- Lower half of a sealed radio case on a drone. Datum: centre of its rim, z up.
- Lid: 416 x 250 mm, R18, 4 mm rim; M4 at (±195, ±112), (0, ±115).
- Transceiver: 340 x 164 mm, underside z = -89.5 on a pad squeezed to 3.5 mm; M5 ears at (±120, ±92), z = -78.
- Rails: M6 at (±50, ±104), z = -100.
- Cooler: contact 112 x 148 mm at z = -100; M4 ears at (±24, ±88), z = -109.
- Ports, +x wall (y, z): 1/2-28 at (-92, -35); M12 x 1 at (-92, -12), (-40, -45).
- +y wall (x, z): 1/2-28 at (-165, -35); M12 x 1 at (-80, -66), (140, -35).
- -y wall: M8 x 1 at (-17, -61).
- Hub's hatch below: z = -143.
- 370 W of heat; 270 N on landing; rain.
- 60 a year; tooling under 4,000 euros.

Milled from solid, this would start as a 33 kg block and end mostly as chips. A die-casting tool is far beyond 4,000 euros. I sand-cast it in A356 and machine only rim, seats, cooler pad and threads.

The walls are 4 mm with 1.5 degrees of draft, and R2.5 blends round the roots on the floor help the metal flow. The floor's inside lies at z = -93, which gives the pad its 3.5 mm.

No fixing may leak, so every screw hole is blind. The M6 feet show it best: 3 mm outside, 4 mm of floor and an 11 mm boss inside give 18 mm for a 14 mm drilling. Columns in the walls carry the lid's screws.

Heat leaves mainly through a raised pad, machined flat for the cooler. Six fins beside it, each 170 mm long and 22 mm high, add surface and stay 24 mm above the hatch. The ports are tapped square to the sloping walls, so that their washers seat flat.

The part in CadQuery (millimetres):

```python
"""Radio tub."""

import math
import cadquery as cq


def corners(x, y):
    return [(x, y), (-x, y), (-x, -y), (x, -y)]


PITCH = {3: 0.5, 4: 0.7, 5: 0.8, 6: 1, 8: 1.25}
EDGE_BREAK = 0.4
CASE_LENGTH, CASE_WIDTH, CASE_R, CASE_WALL, CASE_DRAFT, ROOT_BLEND = 416, 250, 18, 4, 1.5, 2.5
TUB_DEPTH, TUB_EDGE, FOOT_D, FOOT_HEIGHT, RADIO_FEET = 97, 6, 18, 3, corners(50, 104)
FIN_SIZE = (6, 170, 22)
FIN_X = [s * x for s in (1, -1) for x in (112, 140, 168)]
FIN_DRAFT = 3
COOLER_PAD = (112, 148)
COOLER_SCREWS = corners(24, 88)
COOLER_BOSS = (12, 12)
COOLER_THREAD = 9
CORNER_SCREWS, SIDE_SCREWS = corners(195, 112), [(0, 115), (0, -115)]
LID_SCREWS, COLUMN_D, COLUMN_R, COLUMN_BLEND = CORNER_SCREWS + SIDE_SCREWS, 14, 5, 7.5
MODULE_SCREWS = corners(120, 92)
MODULE_BOSS_D = 14
MODULE_BOSS_Z = -78
LID_THREAD = 12
FOOT_THREAD = 12
MODULE_THREAD = 10
PORT_THREAD, VENT_THREAD, COAX_THREAD = (12, 1), (8, 1), (12.7, 0.907)  # M12 x 1, M8 x 1, and 1/2-28 of a TNC bulkhead
ANTENNA_PORTS, DATA_PORT, POWER_PORT, FIBRE_PORT = [(0, -92, -35), (90, 165, -35)], (0, -92, -12), (0, -40, -45), (90, 80, -66)
TUB_VENT = (270, -17, -61)
FAN_PORT = (90, -140, -35)


def tap(part, points, z, size, depth, way=1):
    """A blind thread, drilled two pitches deeper; way is 1 where the face looks up, -1 where it looks down."""
    mouth = cq.Workplane("XY", origin=(0, 0, z))
    drill = mouth.pushPoints(points).circle((size - PITCH[size]) / 2).extrude(-way * (depth + 2 * PITCH[size]))
    thread = mouth.pushPoints(points).circle(size / 2).extrude(-way * depth)
    return part.cut(drill).cut(thread)


def port(where):
    """A place on the outer wall of the tub, square to it."""
    angle, along, z = where
    out = (CASE_WIDTH if angle % 180 else CASE_LENGTH) / 2 + z * math.tan(math.radians(CASE_DRAFT))
    return (
        cq.Location((0, 0, 0), (0, 0, 1), angle)
        * cq.Location((out, along, z))
        * cq.Location((0, 0, 0), (0, 1, 0), 90 + CASE_DRAFT)
    )


def rounded(length, width, radius, inset):
    return cq.Sketch().rect(length - 2 * inset, width - 2 * inset).vertices().fillet(radius - inset)


def rim(inset):
    return rounded(CASE_LENGTH, CASE_WIDTH, CASE_R, inset)


def room(inset):
    """The inside of the pan, with a column left in its wall for each lid screw."""
    side = 3 * COLUMN_D + 2 * inset
    at_corners = [(x + math.copysign(COLUMN_D, x), y + math.copysign(COLUMN_D, y)) for x, y in CORNER_SCREWS]
    at_sides = [(x, y + math.copysign(COLUMN_D, y)) for x, y in SIDE_SCREWS]
    return (
        cq.Sketch()
        .rect(CASE_LENGTH - 2 * CASE_WALL - 2 * inset, CASE_WIDTH - 2 * CASE_WALL - 2 * inset)
        .push(at_corners)
        .rect(side, side, mode="s")
        .reset()
        .push(at_sides)
        .rect(COLUMN_D + 2 * inset, side, mode="s")
        .reset()
        .vertices("not(<X or >X or <Y or >Y)")
        .fillet(COLUMN_R + inset)
        .reset()
        .vertices("<X or >X or <Y or >Y")
        .fillet(COLUMN_BLEND - inset)
        .reset()
    )


def drafted(outline, depth, slope):
    """Goes down from z = 0, where it has the full outline, and narrows."""
    inset = depth * math.tan(math.radians(slope))
    end = outline(inset).moved(cq.Location((0, 0, -depth)))
    return cq.Workplane("XY").placeSketch(outline(0), end).loft(ruled=True)


def cast_shell():
    """A drafted pan, open at z = 0, with a column in its wall for each lid screw."""
    outside = drafted(rim, TUB_DEPTH, CASE_DRAFT).edges("<Z").fillet(TUB_EDGE)
    inside = drafted(room, TUB_DEPTH - CASE_WALL, CASE_DRAFT).edges("<Z").fillet(TUB_EDGE / 2)
    return outside.cut(inside)


def cast_boss(points, diameter, foot, top):
    """Stands from z = foot to z = top, where it has the diameter, and widens toward its foot."""
    way, slope = math.copysign(1, top - foot), math.tan(math.radians(CASE_DRAFT))
    height = abs(top - foot)
    boss = cq.Solid.makeCone(
        diameter / 2 + slope * height, diameter / 2, height, cq.Vector(0, 0, foot), cq.Vector(0, 0, way)
    )
    return cq.Workplane("XY").pushPoints(points).eachpoint(lambda loc: boss.moved(loc))


def blend_roots(part, z):
    """Rounds the roots of what stands on the flat at this height."""
    flats = [f for f in part.faces("|Z").vals() if abs(f.Center().z - z) < 0.01]
    flat = max(flats, key=lambda f: f.Area())
    return part.newObject([e for wire in flat.innerWires() for e in wire.Edges()]).fillet(ROOT_BLEND)


def break_rim(part):
    return part.newObject(part.faces(">Z").val().outerWire().Edges()).chamfer(EDGE_BREAK)


def tub_casting():
    floor = CASE_WALL - TUB_DEPTH
    part = (
        cast_shell()
        .union(cast_boss(RADIO_FEET, FOOT_D - 3, floor - 1, floor + 11))
        .union(cast_boss(MODULE_SCREWS, MODULE_BOSS_D, floor - 1, MODULE_BOSS_Z))
        .union(cast_boss(RADIO_FEET, FOOT_D, 1 - TUB_DEPTH, -TUB_DEPTH - FOOT_HEIGHT))
    )
    fin = drafted(
        lambda inset: cq.Sketch().slot(FIN_SIZE[1] - FIN_SIZE[0], FIN_SIZE[0] - 2 * inset, 90), FIN_SIZE[2], FIN_DRAFT
    )
    for x in FIN_X:
        part = part.union(fin.translate((x, 0, -TUB_DEPTH)))
    pad = drafted(lambda inset: rounded(*COOLER_PAD, 6, inset), FOOT_HEIGHT, FIN_DRAFT)
    part = part.union(pad.translate((0, 0, -TUB_DEPTH)))
    part = part.union(cast_boss(COOLER_SCREWS, COOLER_BOSS[0], 1 - TUB_DEPTH, -TUB_DEPTH - COOLER_BOSS[1]))
    part = blend_roots(part, -TUB_DEPTH)
    return blend_roots(part, floor)


TUB_PORTS = [(p, COAX_THREAD) for p in ANTENNA_PORTS] + [(p, PORT_THREAD) for p in (DATA_PORT, POWER_PORT, FIBRE_PORT, FAN_PORT)] + [(TUB_VENT, VENT_THREAD)]

part = break_rim(tub_casting())
part = tap(part, LID_SCREWS, 0, 4, LID_THREAD)
part = tap(part, MODULE_SCREWS, MODULE_BOSS_Z, 5, MODULE_THREAD)
part = tap(part, RADIO_FEET, -TUB_DEPTH - FOOT_HEIGHT, 6, FOOT_THREAD, way=-1)
part = tap(part, COOLER_SCREWS, -TUB_DEPTH - COOLER_BOSS[1], 4, COOLER_THREAD, way=-1)
for where, (size, _) in TUB_PORTS:
    part = part.cut(cq.Workplane(cq.Plane(port(where))).circle(size / 2).extrude(-(CASE_WALL + 1)))

result = part
```
